In a robot's wrist, a moving housing straddles a fixed body. This part joins them on one side, and holds a gear shaft that runs along the same axis. Count from the wrist's centre along that axis. The fixed body ends in a face at 44 mm, with a 46 mm H7 bore 17 mm deep and, round it, four M5 threads 12 mm deep on a 56 mm circle. The gear shaft's two ball bearings, 15 × 32 × 9 mm, start at 30 and 62 mm. The moving housing turns ±120° on a thin bearing of 70 mm bore from 72 to 82 mm, and a 70 mm shaft seal lies from 63 to 71 mm. Gears turn beyond 85 mm; the one on this shaft has a 28 mm hub that reaches back to 74 mm. Half of a 166 kg tool's weight, 0.8 kN, rests here; a reducer opposite takes the tilting. Order quantity: 500 a year.

Three bearing seats and a spigot must lie on one axis, or the gears inside will run unevenly as the wrist bends. A single turned sleeve of C45, with its seats ground true to one another, gives that.

The spigot enters the body for 14 mm. From the body's face to 82 mm the sleeve is 70 mm across, and this one surface carries both the thin bearing and the seal's lip. The lip needs at least 45 HRC under it, and plain C45 is far softer. The band from 62 to 72 mm is therefore induction-hardened to 50 HRC, 1 mm deep, before it is ground. The screw holes lie 4.25 mm under this surface, well below the hard layer.

Inside, 32 mm seats from both ends leave a 25 mm bore between them. Its shoulders, at 39 and 62 mm, locate the outer rings.

Screw heads must not stand out towards the gears. Four M5 screws on a 56 mm circle are therefore sunk 8 mm into the end. Their counterbores leave 7.25 mm to the inner seat but only 2.25 mm to the outside, under the thin bearing, which is the tightest spot.

The model, in FreeCAD:

```python
"""Trunnion cartridge."""

import math
import FreeCAD as App
import Part
from FreeCAD import Vector

LEAD_IN = 0.5
CLEAR = {3: 3.4, 4: 4.5, 5: 5.5, 6: 6.6, 8: 9, 10: 11, 12: 13.5, 16: 17.5, 20: 22}
Z = Vector(0, 0, 1)


def polar(radius, angle):
    return radius * math.cos(math.radians(angle)), radius * math.sin(math.radians(angle))


def circle(pcd, count, start=None):
    """A bolt circle; unless told where to start it straddles the x axis."""
    return [polar(pcd / 2, (180 / count if start is None else start) + 360 * k / count) for k in range(count)]


def turn(profile):
    """Revolves corners (r, z) about the z axis."""
    points = [Vector(r, 0, z) for r, z in profile]
    return Part.Face(Part.makePolygon(points + points[:1])).revolve(Vector(0, 0, 0), Z, 360)


NOSE_FACE = 44
GEAR_FACE = 82
SIDE_SEAT, SIDE_SCREWS, SIDE_BEARINGS = 46, circle(56, 4), (30, 62)

start, shoulder = SIDE_BEARINGS[0], SIDE_BEARINGS[0] + 9
seat, flange, bearing, bore = (SIDE_SEAT - 0.03) / 2, 70 / 2, 32 / 2, 25 / 2

outer = [
    (seat - LEAD_IN, start),
    (seat, start + LEAD_IN),
    (seat, NOSE_FACE),
    (flange - LEAD_IN, NOSE_FACE),
    (flange, NOSE_FACE + LEAD_IN),
    (flange, GEAR_FACE - LEAD_IN),
    (flange - LEAD_IN, GEAR_FACE),
]
inner = [
    (bearing + LEAD_IN, start),
    (bearing, start + LEAD_IN),
    (bearing, shoulder),
    (bore + LEAD_IN, shoulder),
    (bore, shoulder + LEAD_IN),
    (bore, SIDE_BEARINGS[1] - LEAD_IN),
    (bore + LEAD_IN, SIDE_BEARINGS[1]),
    (bearing, SIDE_BEARINGS[1]),
    (bearing, GEAR_FACE - LEAD_IN),
    (bearing + LEAD_IN, GEAR_FACE),
]
body = turn(outer + inner[::-1])

# Counterbored screw holes
tools = []
for x, y in SIDE_SCREWS:
    tools.append(Part.makeCylinder(9.5 / 2, 8 + 1, Vector(x, y, GEAR_FACE - 8)))
    tools.append(Part.makeCylinder(CLEAR[5] / 2, GEAR_FACE - NOSE_FACE + 2, Vector(x, y, NOSE_FACE - 1)))

# Under the seal's lip, from z = 62 to 72, the 70 mm surface is induction-hardened to 50 HRC, 1 mm deep, and then ground
result = body.cut(tools)
Part.show(result)
```
